Four thin leads run to a sensor that pans from side to side, and they mustn't work its plug loose. Design the anchor to which they are tied. One a year.

Datum: the foot of the sensor board's front face, z measured backward, y up from the wooden shelf it stands on. The plug stands upright behind the board: 10.2 mm wide, from z 3.8 to 6.35 and y 2.8 to 16.8 mm. The leads leave its top. A cable tie 2.5 mm wide holds them at y 18.5 mm.

The shelf is 45 mm wide, 6 mm thick and ends at z 17 mm. Nothing should rise above y 22 mm. Allow 5 N when a finger catches the leads.

The tie's height and the plug's back fix where the post must be; the rest is stiffness. It stands 0.1 mm behind the plug, so it also backs the plug up. It rises to 20 mm, just past the tie's upper edge at 19.75.

A section of 9.6 x 2.5 mm is about as wide as the plug. With 5 N at 18.5 mm, the moment above the foot is 5 x 16.9 = 85 N·mm, and over 10 mm³ that is 8.5 MPa. PETG bears this if the layers run along the post. The foot is thinner and takes the same pull: 5 x 17.7 = 89 N·mm, and if only the 9.6 mm behind the post carry it, over 4.1 mm³, that is 22 MPa. PETG bears about 45 MPa along its layers but perhaps only 20 across them, so the foot's layers must run from front to back as well. The part is therefore printed on its side, with a brim and with support under the post.

The foot is 22 x 9 x 1.6 mm and ends 1.5 mm inside the shelf's edge. Two 2.4 mm holes, 16 mm apart, put the screw heads beside the post, where a driver reaches them.

The part in build123d (millimetres):

```python
"""Lead post. y = 0 is the shelf and z = 0 the front of the sensor's board; z points forward here, so the post lies at negative z."""

from build123d import *

SIDES = (-1, 1)  # right, left
SMALL_HOLE = 2.4
PITCH = 2.54
PIN_W = 0.64
BOARD_T = 1.6
SONAR_H = 20
SONAR_PIN_BACK = 3.8
SONAR_PIN_Z = PIN_W / 2 - BOARD_T - SONAR_PIN_BACK
LEAD_POST_W, LEAD_POST_T, LEAD_POST_PLAY, LEAD_POST_FOOT_W, LEAD_POST_FOOT_L, LEAD_POST_PITCH = 9.6, 2.5, 0.1, 22, 9, 16
LEAD_POST_Z = SONAR_PIN_Z - PITCH / 2 - LEAD_POST_PLAY
LEAD_POST_SCREWS = [(side * LEAD_POST_PITCH / 2, LEAD_POST_Z - LEAD_POST_FOOT_L / 2) for side in SIDES]
FOOT_T = 1.6

with BuildPart() as post:
    with Locations((0, 0, LEAD_POST_Z)):
        Box(LEAD_POST_W, SONAR_H, LEAD_POST_T, align=(Align.CENTER, Align.MIN, Align.MAX))
        Box(LEAD_POST_FOOT_W, FOOT_T, LEAD_POST_FOOT_L, align=(Align.CENTER, Align.MIN, Align.MAX))
    with Locations(*[Plane((x, FOOT_T, z), z_dir=(0, 1, 0)) for x, z in LEAD_POST_SCREWS]):
        Hole(SMALL_HOLE / 2)

result = post.part
```
